On a spraying drone, each rotor arm is a 25 mm tube held at two places between two deck plates. This part is the inner holder.

- The plates are 40 mm apart and stay in place when an arm is changed. Only the upper one can be reached then.
- Datum: the lower plate's upper face, at the part's middle plane. The tube's axis crosses it 17.06 mm up and rises outward at 6°.
- Looking outward, each plate has a 3.4 mm hole 17.5 mm to the left of the axis and a 4.5 mm hole 17.5 mm to the right. The upper plate also has a 3.4 mm hole over the axis.
- The tube has a 3.3 mm hole in its upper wall there, so that it can be locked against turning and sliding.
- Load from the tube: 540 N downward.
- The part must not fit the wrong way round.
- 240 a year, exposed to some spray.

The tube must be gripped, locked and released from above while the block also ties the two plates together. A single block as high as the gap does this. It is milled from 6061-T6, because the sloping bore and the threads need accurate positions, and then anodised.

The block is 44 mm wide and 12 mm thick. Its bore is 25.05 mm, 0.05 mm over the tube, and tilted 6°. A 1.2 mm slit opens it on one side only, so the other side stays a solid post and no loose half can be lost.

On the slit side, an M3 screw from above passes freely through the upper half and pulls on about 7 mm of thread in the lower half. A second M3 screw, from below, holds that half to the lower plate. On the solid side are M4 threads at top and bottom. With two thread sizes the block can't be screwed down with its sides swapped. Tipped upside down with its sides kept, it has no thread for the M3 screw from below, so it fits one way only.

A third M3 thread runs from the top into the bore. The tip of its screw enters the tube's hole and locks the arm. Beneath the sloping bore at least 3.8 mm of metal remain.

The model, in CadQuery:

```python
"""Low clamp. The origin is on the tube's axis in the middle plane, 17.06 mm above the lower plate; y is up, z points outward, and the slit is on the +x side."""

import math
import cadquery as cq

M3_CLEAR = 3.4
M3_CORE = 2.5
M4_CORE = 3.3
DECK_GAP = 40
DIHEDRAL = 6
ARM_D = 25
CLAMP_R, CLAMP_W, CLAMP_SPAN, CLAMP_PITCH, CLAMP_BORE, SLIT = (134, 190), 12, 44, 35, ARM_D + 0.05, 1.2
CLAMP_TAP, CLAMP_DRILL, PINCH_TAP = 7.5, 9, 9
SLOPE = math.tan(math.radians(DIHEDRAL))
SEAT_LOW = DECK_GAP / 2 - SLOPE * (CLAMP_R[1] - CLAMP_R[0]) / 2


def drill(x, y, diameter, depth):
    """A vertical drill that starts at (x, y) and goes down, or up if the depth is negative."""
    return cq.Workplane("XZ", origin=(x, y, 0)).circle(diameter / 2).extrude(depth)


seat = SEAT_LOW
locked = True

foot, slit, top, side = -seat, DECK_GAP / 2 - seat, DECK_GAP - seat, CLAMP_PITCH / 2

tube = (
    cq.Workplane("XY")
    .circle(CLAMP_BORE / 2)
    .extrude(CLAMP_W, both=True)
    .rotate((0, 0, 0), (1, 0, 0), -DIHEDRAL)
)
part = (
    cq.Workplane("XY", origin=(0, slit, 0))
    .box(CLAMP_SPAN, DECK_GAP, CLAMP_W)
    .cut(
        cq.Workplane("XY", origin=(0, slit, 0))
        .box(CLAMP_SPAN, SLIT, CLAMP_W, centered=(False, True, True))
    )
    .cut(tube)
)

for y, way in ((foot, -1), (top, 1)):
    part = part.cut(drill(-side, y, 4, way * CLAMP_TAP))
    part = part.cut(drill(-side, y, M4_CORE, way * CLAMP_DRILL))

part = (
    part.cut(drill(side, foot, 3, -CLAMP_TAP))
    .cut(drill(side, slit, M3_CLEAR, -DECK_GAP / 2))
    .cut(drill(side, slit, 3, PINCH_TAP))
    .cut(drill(side, slit, M3_CORE, DECK_GAP / 2))
)

if locked:
    part = part.cut(drill(0, top, 3, top))

result = part
```
